- Turns one rudder blade of an underwater vehicle and ties the end plate over it to the blade's drive.
- Datum: the drive's output face; heights along the axis.
- Drive: hub 42 across, four M5 threads on a 27 circle, which start 10.5 below its face, two 5 mm dowels on the same circle, midway between threads, standing out 4.5.
- Seals: an O-ring of 35 × 1.5 in the hub's face, which the part must cover, and one under each screw's head keep the sea from the drive's steel gear.
- Blade: plastic, slides on from the far end; three 5 mm cross pins at 58.12, 80.12 and 102.12, square to the line through the dowels.
- End plate: 10 thick, inner face at 146.12, 13 bore, with a 24 recess 4 deep outside for a retaining cap with an M4 screw. The plate is fixed; the stock turns ±25° in it and needs 0.5 end float each way.
- Loads: 37 N m peak torque; 100 N sideways at 81.
- Sea water. 24 a year.

Bare metal turning in a plastic plate under sea water calls for 316. The piece is turned from bar: a 42 flange 10 thick, a 16 shaft and a 12 journal, 152.6 long in all.

The shaft is sized by the drive stalling against a jammed blade. 37 N m gives 16 × 37,000 / (π × 16³) = 46 MPa of shear in the plain shaft, and about 63 MPa at the first pin's hole. Shared by three pins, each cut on two faces, it is 0.77 kN per face, or 39 MPa. The water's 100 N bends the root at only 18 MPa, even without the outer bearing.

At 16 the shaft also leaves room for M5 cap heads on the 27 circle. Two blind holes, 6 deep, take the dowels.

The journal's shoulder stops 0.5 below the end plate, and its end stands 0.5 above the recess's floor. With a cap screwed into the M4 thread there, the stock holds the plate yet turns freely.

The part in CadQuery (millimetres):

```python
"""Rudder stock. The drive's output face, the datum for heights, lies at z = 98; the blade's end points to +z."""

import cadquery as cq

PLATE = 15.88
STOCK_D = 16
STOCK_PINS_Z = (182, 204, 226)
TIP_JOURNAL_D = 12
CAP_RECESS = 4
END_FLOAT = 0.5
SHELF_Z = 10
FIN_TOP = 270
END_PLATE_T = 10
JOINT_L = 98
HUB_D = 42
HUB_PCD = 27
HUB_SCREW_CLEARANCE = 5.5
STOCK_PIN_D = 5
EDGE = 0.5

HUB_DOWEL_D = 5
DOWEL_PLAY = 0.03  # the dowels are pressed into the drive; their holes in the stock are reamed so much over, and slide on
HUB_DOWEL_DEPTH = 6

TAP_D, TAP_DRILL_D = 4, 3.3
TAP_THREAD, TAP_DEPTH = 9, 11.1

RUDDER_Z, STOCK_FLANGE = SHELF_Z + PLATE, 10
STOCK_TOP = FIN_TOP + END_PLATE_T - CAP_RECESS + END_FLOAT

flange_top = JOINT_L + STOCK_FLANGE
shoulder = FIN_TOP - END_FLOAT - RUDDER_Z
top = STOCK_TOP - RUDDER_Z

flange = (
    cq.Workplane("XY", origin=(0, 0, JOINT_L))
    .circle(HUB_D / 2)
    .extrude(STOCK_FLANGE)
    .edges("%CIRCLE")
    .chamfer(EDGE)
)
shaft = (
    cq.Workplane("XY", origin=(0, 0, flange_top))
    .circle(STOCK_D / 2)
    .extrude(shoulder - flange_top)
    .faces(">Z")
    .edges()
    .chamfer(EDGE)
)
journal = (
    cq.Workplane("XY", origin=(0, 0, shoulder))
    .circle(TIP_JOURNAL_D / 2)
    .extrude(top - shoulder)
    .faces(">Z")
    .edges()
    .chamfer(EDGE)
)

hub_screws = (
    cq.Workplane("XY", origin=(0, 0, JOINT_L))
    .polarArray(HUB_PCD / 2, 45, 360, 4)
    .circle(HUB_SCREW_CLEARANCE / 2)
    .extrude(STOCK_FLANGE)
)

# Blind, so that no water follows them.
dowel_r = (HUB_DOWEL_D + DOWEL_PLAY) / 2
hub_dowel = (
    cq.Workplane("XZ")
    .polyline([
        (0, JOINT_L),
        (dowel_r, JOINT_L),
        (dowel_r, JOINT_L + HUB_DOWEL_DEPTH),
        (0, JOINT_L + HUB_DOWEL_DEPTH + 0.6 * dowel_r),
    ])
    .close()
    .revolve(360, (0, 0), (0, 1))
)

stock_pins = (
    cq.Workplane("XZ")
    .pushPoints([(0, z - RUDDER_Z) for z in STOCK_PINS_Z])
    .circle(STOCK_PIN_D / 2)
    .extrude(STOCK_D, both=True)
)

tapped_hole = (
    cq.Workplane("XZ")
    .polyline([
        (0, top),
        (TAP_D / 2, top),
        (TAP_D / 2, top - TAP_THREAD),
        (TAP_DRILL_D / 2, top - TAP_THREAD),
        (TAP_DRILL_D / 2, top - TAP_DEPTH),
        (0, top - TAP_DEPTH - 0.6 * TAP_DRILL_D / 2),
    ])
    .close()
    .revolve(360, (0, 0), (0, 1))
)

result = (
    flange.union(shaft)
    .union(journal)
    .cut(hub_screws)
    .cut(hub_dowel.translate((HUB_PCD / 2, 0, 0)))
    .cut(hub_dowel.translate((-HUB_PCD / 2, 0, 0)))
    .cut(stock_pins)
    .cut(tapped_hole)
)
```
